Welding torches bolt to this rotating output of a robot's wrist: six M5 on a 75 mm circle, a 5 mm dowel hole on the same circle and a 60 mm nose, 9 mm long. Measured back from the mounting face: a fixed ring ends at 12, a 70 mm shaft seal runs from 12 to 19, a 60 × 90 × 13 crossed-roller bearing sits from 22 to 35, a spacer fills 35 to 56, a ring gear with a 60 mm register from 56 to 60 seats at 60 and takes M3 screws on a 53 mm circle, and a 45 mm seal runs from 71 to 75. A 30 mm torch cable passes through the middle. It carries 12 kg centred 80 mm ahead and 50 off axis, and 24 N m of peak torque, among spatter and grease. A mark for zero is needed. 400 a year.

Two seals rub on this part, and torches are changed on its threads, so it is 42CrMo4, quenched and tempered: turned, nitrided 0.3 mm deep to 600 HV, about 55 HRC, with threads and dowel hole masked, ground by a few hundredths on bearing and seal seats, and blackened. Unhardened, at about 30 HRC, the seats would soon be grooved by lips that carry spatter dust. Induction hardening would go right through the neck's 1.5 mm wall and warp it. Strength is ample. The payload's 14 N m at the bearing gives about 1 MPa in the 60/44 mm section.

The diameters step down towards the rear, 90, 70, 60 and 45 mm, so ring, bearing and gear all slide on from behind. The bearing stops at the 70 mm shoulder. The gear's face on the flange lies 0.2 mm short of the gear's seat, so the eight M3 screws clamp the bearing's inner ring through the gear stack.

The bore is 44 mm and narrows to 42 in the neck, which keeps 1.5 mm of wall inside the 45 mm seal and 6 mm all round the cable.

The disc is 11 mm thick; the M5 holes stop at 9, so they do not open towards the seal. A 4 mm notch in its rim marks zero.

The model, in FreeCAD:

```python
"""Tool flange. z runs along its axis toward the torch, from the wrist's centre; the mounting face, from which the brief measures back, is at z = 97."""

import math
import FreeCAD as App
import Part
from FreeCAD import Vector

LEAD = 0.6  # lead-in of seats and spigots


def polar(r, angle, x=0, y=0):
    return x + r * math.cos(math.radians(angle)), y + r * math.sin(math.radians(angle))


def ring(pcd, count, start=0):
    return [polar(pcd / 2, start + 360 * k / count) for k in range(count)]


def broken(profile):
    """A half section (r, z); a third number breaks that corner by so much."""
    points = []
    for k, (r, z, *edge) in enumerate(profile):
        corner = Vector(r, 0, z)
        if not edge:
            points.append(corner)
            continue
        for step in (-1, 1):
            r1, z1 = profile[(k + step) % len(profile)][:2]
            way = (Vector(r1, 0, z1) - corner).normalize()
            points.append(corner + way * edge[0])
    return points


def section(profile):
    points = broken(profile)
    return Part.Face(Part.makePolygon(points + points[:1]))


ZERO_NOTCH = 4


def holes(points, d, z, depth, way):
    """Holes drilled from height z along way."""
    return [Part.makeCylinder(d / 2, depth, Vector(x, y, z), way) for x, y in points]


UP = Vector(0, 0, 1)
DOWN = Vector(0, 0, -1)

FIT = 0.03  # a spigot is so much under its bore
FLANGE_FROM = 86
FLANGE_FACE = 97
TIP = 106
FLANGE_D = 90
NOSE_D = 60
TOOL_BORE = 44
J6_BEARING, J6_BEARING_Z, J6_SEAL = (60, 90, 13), 62, (70, 85, 7)
INNER_SEAL = (45, 52, 4)
NECK_BORE = 42
NECK_END = 21
CROWN_SEAT = 37
CLAMP_GAP = 0.2  # stays open under the nose ring and the crown gear, so that their screws clamp the rings of the J6 bearing
J6_SHOULDER = J6_BEARING_Z + J6_BEARING[2]
FLANGE_PROFILE = [(NECK_BORE / 2, NECK_END, 0.5), (INNER_SEAL[0] / 2, NECK_END, LEAD), (INNER_SEAL[0] / 2, CROWN_SEAT + CLAMP_GAP), (J6_BEARING[0] / 2 - FIT / 2, CROWN_SEAT + CLAMP_GAP, LEAD),
                  (J6_BEARING[0] / 2 - FIT / 2, J6_BEARING_Z - 1), (J6_BEARING[0] / 2, J6_BEARING_Z), (J6_BEARING[0] / 2, J6_SHOULDER), (J6_SEAL[0] / 2, J6_SHOULDER, 1), (J6_SEAL[0] / 2, FLANGE_FROM),
                  (FLANGE_D / 2, FLANGE_FROM, 0.5), (FLANGE_D / 2, FLANGE_FACE, 1), (NOSE_D / 2, FLANGE_FACE), (NOSE_D / 2, TIP, 1), (TOOL_BORE / 2, TIP, 1), (TOOL_BORE / 2, 46), (NECK_BORE / 2, 40)]

crown_screws = holes(ring(53, 8, 22.5), 3, CROWN_SEAT + CLAMP_GAP, 9, UP)
tool_threads = holes(ring(75, 6, 30), 5, FLANGE_FACE, 9, DOWN)  # torch mount: 6 x M5 on 75
tool_dowel_hole = holes([(37.5, 0)], 5, FLANGE_FACE, 7, DOWN)

# zero notch
notch_depth = FLANGE_FACE - FLANGE_FROM + 0.3
notch = Part.makeBox(48 - 42.5, ZERO_NOTCH, notch_depth, Vector(-48, -ZERO_NOTCH / 2, FLANGE_FACE - notch_depth))
notch = notch.makeFillet(1.6, [e for e in notch.Edges if e.BoundBox.ZLength > notch_depth / 2])

piece = section(FLANGE_PROFILE).revolve(Vector(0, 0, 0), Vector(0, 0, 1), 360)
result = piece.cut(crown_screws + tool_threads + tool_dowel_hole + [notch])
Part.show(result)
```
